This part joins the tray structure of a 95 kg (loaded) delivery robot to its base.

Datum: centre of the part's underside, y to the rear.

- Below: four posts with M8 threads at x ±135, y -166 and +148.
- Above: four uprights at x ±52, two in front and two behind, leaning inward by 3 degrees. Their outer faces start 232.5 mm from the middle. Each has M6 threads 35, 65 and 95 mm up, screwed from outside. Their feet are bevelled: the inner edge stands on the part, and the outer edge starts 9 mm above it.
- M4 standoffs for the bottom tray at x ±110, y ±110, and for a lid in the cover above at x ±89, y -79 and +61.
- A service lid of 152 x 240 mm, centred at y -9, must pass through.
- Cables pass at y 184, through a 34 x 44 mm opening.
- A moulded cover, 436 mm long inside, encloses it except at the uprights, where a notch 220 mm wide at each end takes both of them.
- Worst load: 150 N fore or aft, 815 mm up, shared by the uprights.
- Indoors; 1,000 a year.

The uprights need a stiff root in a flat part, so I cut one plate and fold a tab up against the outer face of each of them, with no welds to distort the lean. Each tab is 74 mm wide and leans with its upright, and three 6.6 mm holes spread the moment over 60 mm.

The root of the tab is the weak place. 150 x 811 / 4 = 30 N m on 74 x 4² / 6 = 197 mm³ gives 154 MPa at the fold, and beside the lowest screw it is 163 MPa. Mild sheet would have little left for local peaks, so I choose S355 at 4 mm, with an inner radius of 8 mm to spare the stronger steel in the bend.

The window is 158 x 246 mm, 3 mm clear of the lid all round. Post holes are 9 mm, and the standoffs screw into M4 threads in the plate itself. Zinc plating follows the folding and tapping.

CAD program (CadQuery, mm):

```python
"""Deck plate, drawn at its height in the robot: the brief's datum lies at z = 251. Its four tabs carry the arch, which is the uprights and all that they bear. A push of 150 N on the roof, which tips the loaded robot, takes them to 0.6 of yield at most."""

import math
import cadquery as cq

MID = 4  # the arch stands this far behind the drive axle
DECK_Z = 251
ARCH_HALF = 244
LEAN = 3
TRAY_SCREWS = [(x, y) for x in (-110, 110) for y in (-110, 110)]  # under the mat
CHASSIS_Y = -5  # middle of the casters
PLATE_T = 4
POST_X = 135
POST_Y = 157
DECK_WINDOW = (158, 246, 10)
DECK_LID_SCREWS = [(x, y) for x in (-89, 89) for y in (-70, 70)]
DUCT_Y = 188
DUCT_OPENING = (34, 44, 4)
UPRIGHT_X = 52
UPRIGHT_DEPTH = 11.5
FOOT_RUNS, FOOT_TAB = (35, 65, 95), (34, 108)
FOOT_BEND_R, DECK_PLATE_END = 2 * PLATE_T, 222  # inner radius of the tabs; between them the plate ends short of their bends
DECK_STANDOFFS = [*TRAY_SCREWS, *((x, y + CHASSIS_Y - MID) for x, y in DECK_LID_SCREWS)]
CLEAR = {3: 3.4, 4: 4.5, 5: 5.5, 6: 6.6, 8: 9}  # ISO 273 clearance holes
SIDES = (-1, 1)


def sin(degrees):
    return math.sin(math.radians(degrees))


def cos(degrees):
    return math.cos(math.radians(degrees))


def tan(degrees):
    return math.tan(math.radians(degrees))


def both_sides(points):
    """Half an outline, completed by its mirror image in x."""
    return list(points) + [(-x, y) for x, y in reversed(points)]


def opening(y, size):
    """A rounded opening of that width, length and corner radius."""
    width, length, radius = size
    return cq.Sketch().rect(width, length).vertices().fillet(radius).moved(cq.Location(cq.Vector(0, y, 0)))


def post_places():
    return [(side * POST_X, CHASSIS_Y + end * POST_Y) for end in SIDES for side in SIDES]


def leg_y(depth, z):
    """How far from the arch's middle a leg's layer at that depth lies, at the height z."""
    return ARCH_HALF - depth / cos(LEAN) - (z - DECK_Z) * tan(LEAN)


top, depth = DECK_Z + FOOT_RUNS[-1] + 12, UPRIGHT_DEPTH - PLATE_T / 2
half = [(FOOT_TAB[1], -DECK_PLATE_END), (FOOT_TAB[1], -217), (182, -217), (206, -193), (206, 193), (182, 217), (FOOT_TAB[1], 217), (FOOT_TAB[1], DECK_PLATE_END)]
plate = (
    cq.Workplane("XY", origin=(0, 0, DECK_Z))
    .polyline(both_sides(half))
    .close()
    .extrude(PLATE_T)
)
openings = (
    cq.Workplane("XY", origin=(0, 0, DECK_Z))
    .placeSketch(opening(DUCT_Y - MID, DUCT_OPENING), opening(CHASSIS_Y - MID, DECK_WINDOW))
    .extrude(PLATE_T)
)

# one tab, bent up from the plate and leaning inward
outer_r = FOOT_BEND_R + PLATE_T
bend_z = DECK_Z + outer_r
bend_y = leg_y(depth, bend_z) - (FOOT_BEND_R + PLATE_T / 2) / cos(LEAN)
tip_y = leg_y(depth, top)


def on_bend(radius, angle):
    return bend_y + radius * cos(angle), bend_z + radius * sin(angle)


def at_tip(out):
    return tip_y + out * cos(LEAN), top + out * sin(LEAN)


halfway = (LEAN - 90) / 2
tab = (
    cq.Workplane("YZ", origin=(FOOT_TAB[0], 0, 0))
    .moveTo(220, DECK_Z)
    .lineTo(bend_y, DECK_Z)
    .threePointArc(on_bend(outer_r, halfway), on_bend(outer_r, LEAN))
    .lineTo(*at_tip(PLATE_T / 2))
    .lineTo(*at_tip(-PLATE_T / 2))
    .lineTo(*on_bend(FOOT_BEND_R, LEAN))
    .threePointArc(on_bend(FOOT_BEND_R, halfway), (bend_y, DECK_Z + PLATE_T))
    .lineTo(220, DECK_Z + PLATE_T)
    .close()
    .extrude(FOOT_TAB[1] - FOOT_TAB[0])
)
leg = cq.Plane(origin=(0, ARCH_HALF, DECK_Z), xDir=(-1, 0, 0), normal=(0, cos(LEAN), sin(LEAN)))
foot_holes = (
    cq.Workplane(leg)
    .workplane(offset=-depth)
    .pushPoints([(-UPRIGHT_X, run) for run in FOOT_RUNS])
    .circle(CLEAR[6] / 2)
    .extrude(PLATE_T, both=True)
)
tab = tab.cut(foot_holes)
tabs = tab.mirror("YZ", union=True).mirror("XZ", union=True)

plate = (
    plate.cut(openings)
    .pushPoints([(x, y - MID) for x, y in post_places()])
    .circle(CLEAR[8] / 2)
    .cutBlind(PLATE_T)
    .pushPoints(DECK_STANDOFFS)
    .circle(4 / 2)
    .cutBlind(PLATE_T)
    .union(tabs)
)

result = plate
```
